Copper wire is wound directly round the teeth of a small stator, and at both ends of the core something must keep it off the steel. Design that part. One design should serve both ends: two per motor, 100,000 a year.

Zero is the core's end face. The core is 41.45 mm outside and 20 mm in the bore, with six teeth 6 mm wide. The slots reach out to 35.5 mm diameter, the tooth tips begin at 22.6 mm across, and the slot mouths are 2 mm. Six notches 1.6 mm wide in the core's edge, 60° apart and in line with the teeth, end in a half-round on a 38.8 mm circle.

Each tooth gets 26 turns of 0.65 mm wire. At one end, three legs of 2 x 4 mm, tapering to 1.6 x 3.6 mm at their tips, 120° apart and midway between teeth, stand at 18.4 to 20.4 mm radius and come down to 1.5 mm. The wound core slides into a 41.5 mm bore. A 19 mm rotor turns inside. Winding heat exceeds 100 °C.

The shape follows the core's outline, so it is moulded in PBT-GF30 V0, which insulates and withstands the winding's heat.

A 1.5 mm floor lies on the core and overhangs the slot edges by 0.3 mm, so the wire bends over plastic and never over a stamped edge. Walls 3 mm high stand inside and outside the winding bed and keep the first layers from sliding off the teeth.

Three pegs, 1.4 mm across and 2 mm long, enter the core's edge notches and fix the angle. Three gaps 4 mm wide in the outer wall take the legs. They are there at both ends, as one mould makes both pieces.

The outside is 41.1 mm with a 0.5 mm chamfer. It is smaller than the core and leads it into the bore. A flat 0.6 mm deep on the rim keeps the gate's stub off the housing.

The part in OpenSCAD (millimetres):

```openscad
// End insulator.

$fn = 192;

LEAD = 0.5;
DRAFT = 1.5;
KEY_PLAY = 0.1;
// the three legs at one end of the core stand in gaps of the outer wall
LEGS = 3;
LEG_FROM = 18.4;
LEG_T = 2;
LEG_W = 4;
LEG_ANGLE = 30;
CORE_BORE = 20;
SLOTS = 6;
SLOT_OD = 35.5;
SLOT_ID = 22.6;
SLOT_MOUTH = 2;
TOOTH_W = 6;
// leads the core into its seat
INSULATOR_T = 1.5;
INSULATOR_D = 41.1;
INSULATOR_RIM = 3;
INSULATOR_LAP = 0.3;
GATE_FLAT = 0.6;  // on the insulator's rim: keeps the gate's stub off the housing
// in notches of the core, clear of the flux
PEGS = 3;
PEG_D = 1.6;
PEG_L = 2;
PEG_CIRCLE = 38.8;

eps = 0.01;
top = INSULATOR_T + INSULATOR_RIM;


// Children spread evenly on a circle, each turned to face outwards.
module polar(radius, count, start = 0) {
    for (i = [0 : count - 1])
        rotate(start + i * 360 / count)
            translate([radius, 0])
                children();
}


// The stator's outline; the insulators lap over the edges of its slots.
module lamination(outside, lap = 0) {
    difference() {
        circle(d = outside);
        circle(SLOT_OD / 2 - lap);
    }
    difference() {
        union() {
            rotate(180 / SLOTS)
                circle((SLOT_ID / 2 + lap) / cos(180 / SLOTS), $fn = SLOTS);
            polar(0, SLOTS)
                translate([0, -TOOTH_W / 2 - lap])
                    square([SLOT_OD / 2, TOOTH_W + 2 * lap]);
        }
        circle(CORE_BORE / 2 + lap);
        polar(SLOT_ID / 2, SLOTS, 180 / SLOTS)
            square([TOOTH_W, SLOT_MOUTH], center = true);
    }
}


// The bed of the end turns, and the gaps for the three legs.
module bed() {
    difference() {
        circle(SLOT_OD / 2 - INSULATOR_LAP);
        circle(SLOT_ID / 2 + INSULATOR_LAP);
    }
    polar(LEG_FROM, LEGS, LEG_ANGLE)
        square([3 * LEG_T, LEG_W], center = true);
}


// The lead around the top of the rim.
module rim_chamfer() {
    rotate_extrude()
        polygon([
            [INSULATOR_D / 2 - LEAD - eps, top + eps],
            [INSULATOR_D / 2 + eps, top - LEAD - eps],
            [INSULATOR_D / 2 + eps, top + eps]
        ]);
}


module peg() {
    r = PEG_D / 2 - KEY_PLAY;
    translate([0, 0, -PEG_L])
        cylinder(h = PEG_L + eps,
                 r1 = r - PEG_L * tan(DRAFT),
                 r2 = r + eps * tan(DRAFT));
}


module insulator() {
    difference() {
        linear_extrude(top)
            lamination(INSULATOR_D, INSULATOR_LAP);
        rim_chamfer();
        translate([INSULATOR_D / 2 - GATE_FLAT, -INSULATOR_D / 2, -1])
            cube([GATE_FLAT + 1, INSULATOR_D, top + 2]);
        translate([0, 0, INSULATOR_T])
            linear_extrude(INSULATOR_RIM + eps)
                bed();
    }
    polar(PEG_CIRCLE / 2, PEGS, 180)
        peg();
}


insulator();
```
